Please design the front fairing of a thruster pod that works flooded in salt water. All distances are from the seam with the pylon and from the pod's axis.

The pylon is 53.5 mm across and has a recess 48 across and 1.5 deep. Behind it are two M4 threads, 14 mm left and right of the axis, from 4.5 to 10.5 mm behind the seam.

These reach into your piece: the shaft's end, 8 mm ahead, with a collar 16 across; four screw heads, 7 across on a 30 mm circle, 2.5 mm ahead; and a plug 11.5 across, 17.3 below the axis, 3 mm ahead. Its three 4 mm leads must turn down and out.

On top stands a fin, 4 mm thick and 21.5 long from the seam forward. Its foot is 19 above the axis, with an M2 thread 12 mm ahead of the seam. If the craft runs into something, 108 N presses on the tip. You have 45 mm of length. 500 a year.

It is a round fairing with a hollow back, so I turn it from 6061 bar and mill the inside. The outside is a rounded tip and an ogive, 32.5 mm long, ending in a 5 mm plain band that matches the pylon. A spigot of 47.96 mm centres it in the recess, and the band's rear face passes a push on the tip straight to the pylon. For that, the spigot and the screw bosses reach only 1.3 mm past the seam, 0.2 mm less than the recess is deep. At the full 1.5 mm they could touch its floor first and hold the band off the pylon.

The room behind is 42 mm across and 9 mm deep, 1 mm more than the shaft needs. Two bosses are left standing in it for the M4 screws. Their heads seat 10 mm ahead of the seam in 8 mm recesses, so M4 x 20 screws get 5.5 mm of thread.

A well 12 mm wide and 17 mm deep crosses the room and opens downward. It passes the plug, gives the leads space to bend, and lets a key reach the fin's screw from inside. A slot of the same width runs forward along the underside for the leads.

The fin's slot is 4.06 mm wide, so it holds the fin upright. It is open at the front, so the screw holds the fin down and also keeps it from sliding forward.

The part in build123d (millimetres):

```python
"""Nose. z = 0 is the seam with the pylon, the tip points toward -z, and y is up."""

import math
from build123d import *

EDGE = 0.3
PILOT_PLAY = 0.04
CLEAR = {2: 2.4, 2.5: 2.7, 3: 3.4, 4: 4.5}
POD_D = 53.5
WEB_FROM = 1.5
NOSE_L, NOSE_BAND = 32.5, 5
NOSE_ARC_ENDS = [(6.6, 1.7), (18, 9.8), (POD_D / 2, NOSE_L - NOSE_BAND)]  # radius, and distance from the tip
NOSE_SPIGOT_D = 48
NOSE_SPIGOT_L = WEB_FROM - 0.2  # spigot and bosses stay off the recess's floor, so that the band seats
NOSE_SCREW_PITCH, NOSE_RECESS_D = 28, 8
NOSE_SEAT = 10
NOSE_ROOM_D, NOSE_ROOM_DEPTH, NOSE_BOSS_D, NOSE_ROOM_R = 42, 9, 10, 3.5
NOSE_WELL_W, NOSE_WELL_TOP, NOSE_WELL_DEPTH = 12, 14, 17
LEAD_SLOT_TOP = -12.5
FIN_H = 24
FIN_T = 4
FIN_FOOT, FIN_PLAY = 19, 0.06
FIN_SCREW_X = 12
LOW = (Align.CENTER, Align.CENTER, Align.MIN)


def polar(r, angle):
    return r * math.cos(math.radians(angle)), r * math.sin(math.radians(angle))


def ring_of(diameter, count, start=0):
    return [polar(diameter / 2, start + k * 360 / count) for k in range(count)]


def radial(angle, r, z):
    """A place at radius r on a round piece, with its z pointing outward."""
    return Rot(0, 0, angle) * Pos(r, 0, z) * Rot(0, 90, 0)


NOSE_HOLES = ring_of(NOSE_SCREW_PITCH, 2)


def nose_profile():
    """Radius and height, from the tip to the spigot: a round tip, an ogive and a plain band."""
    spigot, start, heading = (NOSE_SPIGOT_D - PILOT_PLAY) / 2, (0, -NOSE_L), (1, 0)
    with BuildLine() as profile:
        for r, behind in NOSE_ARC_ENDS:
            arc = TangentArc(start, (r, behind - NOSE_L), tangent=heading)
            start, heading = arc @ 1, arc % 1
        Polyline((POD_D / 2, -NOSE_BAND), (POD_D / 2, -EDGE), (POD_D / 2 - EDGE, 0), (spigot, 0), (spigot, NOSE_SPIGOT_L - EDGE), (spigot - EDGE, NOSE_SPIGOT_L), (0, NOSE_SPIGOT_L))
    return profile.line


def nose_room():
    """Room for the collar and the heads of the motor screws, between the two screw bosses."""
    with BuildSketch() as room:
        Circle(NOSE_ROOM_D / 2)
        with Locations(*[(x + math.copysign(NOSE_BOSS_D / 2, x), y) for x, y in NOSE_HOLES]):
            SlotCenterToCenter(NOSE_BOSS_D, NOSE_BOSS_D, mode=Mode.SUBTRACT)
        fillet([v for v in room.vertices() if abs(math.hypot(v.X, v.Y) - NOSE_ROOM_D / 2) < 1e-3], NOSE_ROOM_R)
    return room.sketch


def nose_channel(top):
    """A channel of the well's width that is open toward the nose's underside."""
    with BuildSketch() as channel:
        with Locations((0, top)):
            RectangleRounded(NOSE_WELL_W, POD_D, NOSE_ROOM_R, align=(Align.CENTER, Align.MAX))
    return channel.sketch


def turned(profile):
    """The half section between a profile and the axis, standing in the XZ plane."""
    line = Wire(profile.edges())
    with BuildSketch(Plane.XZ) as section:
        with BuildLine():
            add(line)
            Line(line @ 1, line @ 0)
        make_face()
    return section.sketch


with BuildPart() as nose:
    revolve(turned(nose_profile()), Axis.Z)
    extrude(Pos(0, 0, WEB_FROM) * nose_room(), WEB_FROM + NOSE_ROOM_DEPTH, dir=(0, 0, -1), mode=Mode.SUBTRACT)
    extrude(Pos(0, 0, WEB_FROM) * nose_channel(NOSE_WELL_TOP), WEB_FROM + NOSE_WELL_DEPTH, dir=(0, 0, -1), mode=Mode.SUBTRACT)
    extrude(nose_channel(LEAD_SLOT_TOP), NOSE_L, dir=(0, 0, -1), mode=Mode.SUBTRACT)
    with Locations(*[Pos(x, y, -NOSE_L) * Rot(180, 0, 0) for x, y in NOSE_HOLES]):
        CounterBoreHole(CLEAR[4] / 2, NOSE_RECESS_D / 2, NOSE_L - NOSE_SEAT)
    with Locations((0, FIN_FOOT, 0)):
        Box(FIN_T + FIN_PLAY, FIN_H, 2 * NOSE_L, align=(Align.CENTER, Align.MIN, Align.CENTER), mode=Mode.SUBTRACT)
    with Locations(radial(90, NOSE_WELL_TOP, -FIN_SCREW_X)):
        Cylinder(CLEAR[2] / 2, FIN_H, align=LOW, mode=Mode.SUBTRACT)

result = nose.part
```
